- Joins the end of a cross tube to the clamp on a drone's landing skid, so that the skids can't spread.
- Datum: the axis of the clamp's M4 bolt, with x toward the tube.
- Clamp: two flat plates 4 mm apart, square to the bolt, reaching to x = 8. Its solid body begins 10 mm behind the bolt.
- Tube: 19.05 mm outside, 1.5 mm wall, along x, its end at x = 15. A 4.5 mm hole crosses it at x = 26, parallel to the clamp's bolt.
- The angle between skid and tube varies a little from one aircraft to the next.
- Load: 84 N along the tube, either way. This is a landing at three times 505 N on two skids splayed 12.5°, shared by two tubes.
- Mud, stones, fertiliser, hose-down.
- Quantity: 8,000 a year.

A flat tongue on a single bolt suits the clamp's slot and can swing to whatever angle the skid takes. A round socket suits the tube. Moulding joins the two shapes in PA6-GF30, which doesn't corrode in fertiliser.

- The tongue is 3.9 mm thick at the bolt and ends 7 mm behind it, clear of the clamp's body. The 84 N on a 4 mm bolt gives 84 / (4 x 3.9) = 5 MPa.
- The socket runs from x = 15 to 37 with a 3 mm wall at its mouth and a 3 mm floor. It tapers from 19.6 to 19.1 mm, so it draws off its core and still centres the tube at the bottom.
- A bolt through socket and tube at x = 26 takes the pull. Both holes are drilled after moulding, parallel to each other, which saves side cores.

The part in CadQuery (millimetres):

```python
"""Cross tube end."""

import cadquery as cq

CROSS_D = 19.05
TONGUE_T = 4
CROSS_START, CROSS_BOLT = 15, 26  # from the axis of the clamp's bolt
CLEAR = {3: 3.4, 4: 4.5, 5: 5.5, 6: 6.6}  # clearance holes, ISO 273


def facing_back(x):
    """A workplane across the tube at x, looking toward the tongue's tip."""
    return cq.Workplane(cq.Plane(origin=(x, 0, 0), xDir=(0, 1, 0), normal=(-1, 0, 0)))


def cross_end_moulding():
    cap = facing_back(37).circle(25.6 / 2).extrude(37 - (CROSS_START - 3), taper=0.6)
    bore = facing_back(37).circle((CROSS_D + 0.55) / 2).extrude(37 - CROSS_START, taper=0.6)
    outline = (
        cq.Workplane("XY")
        .workplane(offset=-5)
        .polyline([(-7, 6), (-7, -6), (20, -11), (20, 11)])
        .close()
        .extrude(10)
        .edges("|Z")
        .fillet(5)
    )
    tongue = (
        facing_back(CROSS_START - 3)
        .rect(22, TONGUE_T + 0.1)
        .extrude(CROSS_START - 3 + 9, taper=0.5)
        .intersect(outline)
    )
    return cap.cut(bore).union(tongue)


cross_end_holes = (
    cq.Workplane("XY")
    .workplane(offset=-14)
    .pushPoints([(x, 0) for x in (0, CROSS_BOLT)])
    .circle(CLEAR[4] / 2)
    .extrude(28)
)

result = cross_end_moulding().cut(cross_end_holes)
```
